When a mower is wound down to its lowest cut, a pin on each swinging front arm meets the end of a curved slot in the chassis. The pin stands square on the inner face of an 8 mm thick gusset. From that face, the 5 mm slotted plate lies between 34 and 39 mm, and the slot is 25 mm wide with round ends. The pin comes in from inside the chassis, through the slot, and must not stand past the plate's inner face. If the handwheel is forced, 4 kN act across the pin at the slot. Mud and water reach it; 600 are needed a year.

Since the pin enters through the slot it can have no head, so I make it a plain cylinder that a bolt draws against the gusset. A diameter of 24 mm leaves 0.5 mm a side in the slot. At 38 mm long it fills 4 mm of the plate and ends 1 mm short of its inner face.

The force acts about 36 mm from the gusset, a moment of 144 N m. Around the threaded hole the pin's modulus is about 1,320 mm³, so it sees 109 MPa, which C45 bears easily. The joint is held by an M10 bolt: at 25 kN of preload the 11.5 mm radius of the seat resists 288 N m before the pin tips.

It is turned from bar, tapped M10 to 22 mm depth and parted off, with 0.5 mm chamfers. A thin black finish keeps the sliding diameter true. Alone it holds off little rust in mud and water, so the pin is oiled once it is fitted and after each wash; light rust does no harm in a gap of 0.5 mm.

The model, in build123d:

```python
"""Stop pin. z runs from its free end in the slot to its tapped end, which seats on the gusset's inner face at z = 38."""

from math import acos, atan2, cos, degrees, radians, sin, tan
from build123d import *

def toward(point, length, angle):
    return point[0] + length * cos(radians(angle)), point[1] + length * sin(radians(angle))


def heading(a, b):
    return degrees(atan2(b[1] - a[1], b[0] - a[0]))


KEY_DEPTH = {6: 3.5, 8: 4}
END_TAP = 22
STOP_D = 24
STOP_L = 38
STOP_PIN = [(0, 0), (STOP_D / 2, 0, 0.5), (STOP_D / 2, STOP_L, 0.5), (0, STOP_L)]


def outline(points):
    """A face from corners (x, y) or (x, y, radius)."""
    edges, ends = [], []
    for k, corner in enumerate(points):
        p, before, after = (Vector(*q[:2]) for q in (corner, points[k - 1], points[(k + 1) % len(points)]))
        a = b = p
        if len(corner) > 2 and corner[2]:
            u, v = (before - p).normalized(), (after - p).normalized()
            half = acos(u.dot(v)) / 2
            a, b = p + u * corner[2] / tan(half), p + v * corner[2] / tan(half)
            edges.append(Edge.make_three_point_arc(a, p + (u + v).normalized() * corner[2] * (1 / sin(half) - 1), b))
        ends.append((a, b))
    edges += [Edge.make_line(b, a) for (_, b), (a, _) in zip(ends, ends[1:] + ends[:1]) if (a - b).length > 1e-6]
    face = Face(Wire(edges))
    return face if face.normal_at().Z > 0 else -face


def chamfered(points):
    """A turned section's corners (radius, z) or (radius, z, chamfer), with the chamfers drawn out."""
    corners = []
    for k, p in enumerate(points):
        corners += [toward(p, p[2], heading(p, q)) for q in (points[k - 1], points[(k + 1) % len(points)])] if len(p) > 2 else [p]
    return corners


def turned(points):
    return Plane.XZ * outline(chamfered(points))


def oblong(length, width):
    return outline([(i * length / 2, j * width / 2, width / 2) for i, j in ((-1, -1), (1, -1), (1, 1), (-1, 1))])


def keyseat(key, shaft, middle):
    """The pocket for a key, open toward +x."""
    return Plane((shaft / 2 - KEY_DEPTH[key[0]], 0, middle), x_dir=(0, 0, 1), z_dir=(1, 0, 0)) * oblong(key[2], key[0])


section = STOP_PIN
keys = []

with BuildPart() as part:
    revolve(turned(section), Axis.Z)
    for key in keys:
        extrude(keyseat(*key), 6, mode=Mode.SUBTRACT)
    with Locations((0, 0, section[-1][1])):
        Hole(5, END_TAP)
        Hole(4.25, END_TAP + 4)

result = part.part
```
